Each corner of a tilting camera plate hangs on a single screw that is both pivot and clamp. This part joins plate and screw. The screw's axis is the datum.

- The M4 x 12 screw passes a 0.8 mm washer and a 4 mm upright, then threads in here. It clamps with about 1,500 N, and users loosen it often.
- The part's end face rubs on the upright as the plate turns, by up to 40°.
- The plate is 3 mm thick, and its underside lies 4.5 mm above the axis. Two M3 x 10 countersunk screws come down through it, 6 and 16 mm from the axis towards the plate's middle and 4.5 mm from the upright.
- A deck lies 7 mm below the axis.
- Weight on the corner: 30 N.
- 800 a year, kept light.

Threads that are used often call for metal, and low mass points to aluminium, here 6061-T6. The block is 9 x 9 mm in section and runs 20 mm from the axis, enough for both plate screws.

The 9 mm width gives the M4 screw 12 − 0.8 − 4 = 7.2 mm of thread, nearly twice its diameter. It also puts the M3 holes in the middle of the block, 4.5 mm from the upright. Those screws get 7 mm of thread below the plate.

The pivot end is rounded to 4.5 mm about the axis, so it keeps 2.5 mm from the deck at every angle. Between the M4 hole and the nearer M3 hole 2.5 mm of metal remains.

It is milled in three set-ups: profile and M4 thread, the opposite face, then on edge for the M3 threads. That last set-up doesn't reach the far ends of the M3 holes, so these are chamfered by hand with a countersink. Tumbling finishes it, and 0.3 mm chamfers lead the screws in.

The part in CadQuery (millimetres):

```python
"""Pivot block. Z is the pivot, tapped M4; two M3 threads along Y take the camera plate."""

import cadquery as cq

EDGE = 0.3  # chamfers at both ends of each hole
M3, M4 = 3, 4
BLOCK_W, BLOCK_H = 9, 9
BLOCK_L = 20  # from the pivot to the inner end
BLOCK_SCREWS = (6, 16)  # from the pivot

block = (
    cq.Workplane("XY", origin=(0, 0, -BLOCK_W / 2))
    .moveTo(0, BLOCK_H / 2)
    .lineTo(BLOCK_L, BLOCK_H / 2)
    .lineTo(BLOCK_L, -BLOCK_H / 2)
    .lineTo(0, -BLOCK_H / 2)
    .threePointArc((-BLOCK_H / 2, 0), (0, BLOCK_H / 2))
    .close()
    .extrude(BLOCK_W)
    .edges("|Z and >X")
    .fillet(1)
    .faces(">Z")
    .workplane(origin=(0, 0, 0))
    .hole(M4)
    .copyWorkplane(cq.Workplane("XZ", origin=(0, -BLOCK_H / 2, 0)))
    .pushPoints([(at, 0) for at in BLOCK_SCREWS])
    .hole(M3)
    .edges("%CIRCLE")
    .filter(lambda edge: edge.IsClosed())
    .chamfer(EDGE)
)

result = block
```
